Wire wound straight round the end of an iron core would cut through its enamel. One part at each end of a small motor's core prevents this and keeps the turns in place while a needle lays them.

Positions are from the core's axis and its end face.

- Core: bore 27 mm; six teeth 7 mm wide, 60° apart; slots from radius 14.9 to 21.5 with mouths of 2.6 mm; on each tooth's axis a 1.6 mm hole at radius 21.8.
- Coils: 50 turns of 0.64 mm wire a tooth, building up 4.4 mm. Paper liners pass through the slots.
- Rotor: 26.3 mm across, turning inside.
- Room: 47 mm across where the neighbouring housing begins, 1.5 mm from the core; a circuit board lies 7.1 mm from the core's face.
- Winding temperature about 120 °C.
- 20,000 a year, the same part for both ends.

The part must insulate, stay stiff under wire tension and stand 120 °C. Glass-filled nylon does that and moulds well in thin sections; with its limit taken as 130 °C, the margin is small.

A plate 1 mm thick copies the core's slots and mouths, so liners and needle pass through. Its bore is 27.2 mm, 0.1 mm a side behind the iron, and never reaches into the rotor's gap. Its outside is 47 mm. A hard edge of glass-filled nylon can damage enamel too, and a plain cut plate would turn the wire round square edges, with no radius at all. So the twelve edges along both flanks of each tooth, on the side away from the core, are rounded to 0.5 mm. The rounds take up half the plate's thickness and end 0.2 mm short of the guards, beyond the last turns of the coil.

On each tooth two curved guards, 1.1 mm thick, hold the coil between them: the inner one 11.5 mm wide, the outer one 16. They stand 5.5 mm above the core, 0.1 mm more than the coil, and leave 1.6 mm to the circuit board.

Six studs, 1.5 mm across and 2 long, enter the core's holes and hold the plate in line until the coils trap it. As the pattern repeats every 60° and is symmetrical, one mould serves both ends.

The part in FreeCAD (millimetres):

```python
"""Stator insulator. One of two alike: a plate on the stack's end, with studs that locate it and guards for the coil heads."""

import math
import FreeCAD as App
import Part
from FreeCAD import Vector

DRAFT_IN = 2
DRAFT_PLASTIC = 1
SLOTS, FIRST_TOOTH = 6, 30
STATOR_BORE = 27
YOKE_R, SHOE_R, TOOTH_W, SLOT_MOUTH, SLOT_CORNER = 21.5, 14.9, 7, 2.6, 0.75
END_PLATE_T, END_PLATE_R, END_PLATE_PLAY = 1, 23.5, 0.1
TURN_R = 0.5  # of the edges that the wire turns round
STUD_R = 21.8
STUD_D = 1.5
STUD_L = 2
GUARD_H, GUARD_T, INNER_GUARD_W, OUTER_GUARD_W = 5.5, 1.1, 11.5, 16  # they keep the turns on the tooth


def polar(r, degrees):
    return r * math.cos(math.radians(degrees)), r * math.sin(math.radians(degrees))


TEETH = [FIRST_TOOTH + k * 360 // SLOTS for k in range(SLOTS)]
STUDS = [polar(STUD_R, a) for a in TEETH]


def turned(shape, angles):
    """Copies of a shape, turned about the stator's axis."""
    return [shape.rotated(Vector(0, 0, 0), Vector(0, 0, 1), a) for a in angles]


def ring(outer_r, inner_r, height, z=0):
    base = Vector(0, 0, z)
    return Part.makeCylinder(outer_r, height, base).cut(Part.makeCylinder(inner_r, height, base))


def tooth_block():
    return Part.makeBox(YOKE_R / 2 + 1, TOOTH_W, END_PLATE_T, Vector(YOKE_R / 2, -TOOTH_W / 2, 0))


def slots():
    """The six winding slots of the stator, without their mouths."""
    # the ring's seam is turned into a tooth, so that only the corners have upright edges
    room = turned(ring(YOKE_R, SHOE_R, END_PLATE_T), [FIRST_TOOTH])[0]
    room = room.cut(turned(tooth_block(), TEETH))
    return [
        s.makeFillet(SLOT_CORNER, [e for e in s.Edges if e.BoundBox.ZLength > END_PLATE_T / 2])
        for s in room.Solids
    ]


def slot_mouths():
    length = 2 * (SHOE_R - STATOR_BORE / 2) + 2
    mouth = Part.makeBox(length, SLOT_MOUTH, END_PLATE_T, Vector(SHOE_R - length / 2, -SLOT_MOUTH / 2, 0))
    return turned(mouth, [a + 180 / SLOTS for a in TEETH])


def wire_turns():
    """What is cut away to round the teeth's edges: a ring between the guards, less a rounded saddle on each tooth."""
    saddle = tooth_block()
    saddle = saddle.makeFillet(TURN_R, [
        e for e in saddle.Edges
        if abs(e.CenterOfMass.z - END_PLATE_T) < 1e-4 and abs(abs(e.CenterOfMass.y) - TOOTH_W / 2) < 1e-4
    ])
    cutter = ring(YOKE_R - END_PLATE_PLAY, SHOE_R + END_PLATE_PLAY, 2 * TURN_R, END_PLATE_T - TURN_R)
    return cutter.cut(turned(saddle, TEETH))


def guards(radius, width):
    """A guard on each tooth, with draft on all its sides."""
    height = GUARD_H - END_PLATE_T
    draft = height * math.tan(math.radians(DRAFT_PLASTIC))
    base = Vector(0, 0, END_PLATE_T)
    wall = Part.makeCone(radius + GUARD_T, radius + GUARD_T - draft, height, base)
    wall = wall.cut(Part.makeCone(radius, radius + draft, height, base))
    x = radius - 3
    outline = Part.makePolygon([
        Vector(x, -width / 2, END_PLATE_T),
        Vector(x, width / 2, END_PLATE_T),
        Vector(x, width / 2 - draft, GUARD_H),
        Vector(x, -width / 2 + draft, GUARD_H),
        Vector(x, -width / 2, END_PLATE_T),
    ])
    tooth = Part.Face(outline).extrude(Vector(6, 0, 0))
    return [wall.common(t) for t in turned(tooth, TEETH)]


insulator = ring(END_PLATE_R, STATOR_BORE / 2 + END_PLATE_PLAY, END_PLATE_T)
insulator = insulator.cut(slots())
insulator = insulator.cut(slot_mouths()).removeSplitter()
insulator = insulator.cut(wire_turns())  # no square edge under the wire

additions = []
for radius, width in ((SHOE_R - END_PLATE_PLAY - GUARD_T, INNER_GUARD_W), (YOKE_R + END_PLATE_PLAY, OUTER_GUARD_W)):
    additions += guards(radius, width)
stud_tip_r = STUD_D / 2 - STUD_L * math.tan(math.radians(DRAFT_IN))
for x, y in STUDS:
    additions.append(Part.makeCone(STUD_D / 2, stud_tip_r, STUD_L, Vector(x, y, 0), Vector(0, 0, -1)))

result = insulator.multiFuse(additions).removeSplitter()
Part.show(result)
```
